- A sheet-metal column stands over an electronics box. This part closes the gap between them, so that nobody looks or reaches in.
- Datum: the box's top face, and the rear face of the cross bar in front of it.
- Column: a U in plan, open to the front, 104 wide, with its rear face 70 behind the bar and outer corners of about radius 21. Its lower edge hangs 3 above the box.
- The box's top is 1.2 aluminium sheet, cut out 1 clear of the column.
- Screw heads on the column's sides begin 28 above the box.
- For service the box is drawn off to the rear with this part on it, while the column stays.
- No load; painted surroundings. 100 a year.

Since the box leaves to the rear, the collar can't be a closed ring. It is a U, open to the front like the column, and slides off round it.

A strip of 5052 sheet, 2 mm thick, is cut by laser and rolled at its two corners. That needs no tooling, and the alloy welds to the aluminium box and takes the same paint. The inside stands 1 mm off the column's flat faces and about 0.5 mm off its corners, so paint and small errors don't make it scrape.

It is 21 mm high. The column starts 3 mm above the box, so the two overlap by 18 mm and hide the joint, and 7 mm remain below the screw heads. The ends stop 0.5 mm short of the bar's rear face.

The part in OpenSCAD (millimetres):

```openscad
// Box collar. x points to the rear and z up; the bar's rear face is at x = -20, and the box's top face at z = 571.

$fn = 96;

UPRIGHT_D = 40;
BAR_REAR = -UPRIGHT_D / 2;
REAR_COLUMN = [-17, 50];
REAR_COLUMN_HALF = 52;
REAR_COLUMN_R = 20;
BOX_Z = [382, 571];
BOX_COLLAR_T = 2;
BOX_COLLAR_H = 21;
eps = 0.01;

// The column's outline, grown by a gap, with its two rear corners rounded.
module round_column(gap, front = BAR_REAR + 0.5) {
    r = REAR_COLUMN_R + 2 + gap;
    x = REAR_COLUMN[1] + gap - r;
    half = REAR_COLUMN_HALF + gap;
    hull() {
        translate([front, -half]) square([x - front, 2 * half]);
        for (side = [-1, 1])
            translate([x, side * (half - r)]) circle(r);
    }
}

translate([0, 0, BOX_Z[1]])
    linear_extrude(BOX_COLLAR_H)
        difference() {
            round_column(1 + BOX_COLLAR_T);
            round_column(1, front = BAR_REAR + 0.5 - eps);
        }
```
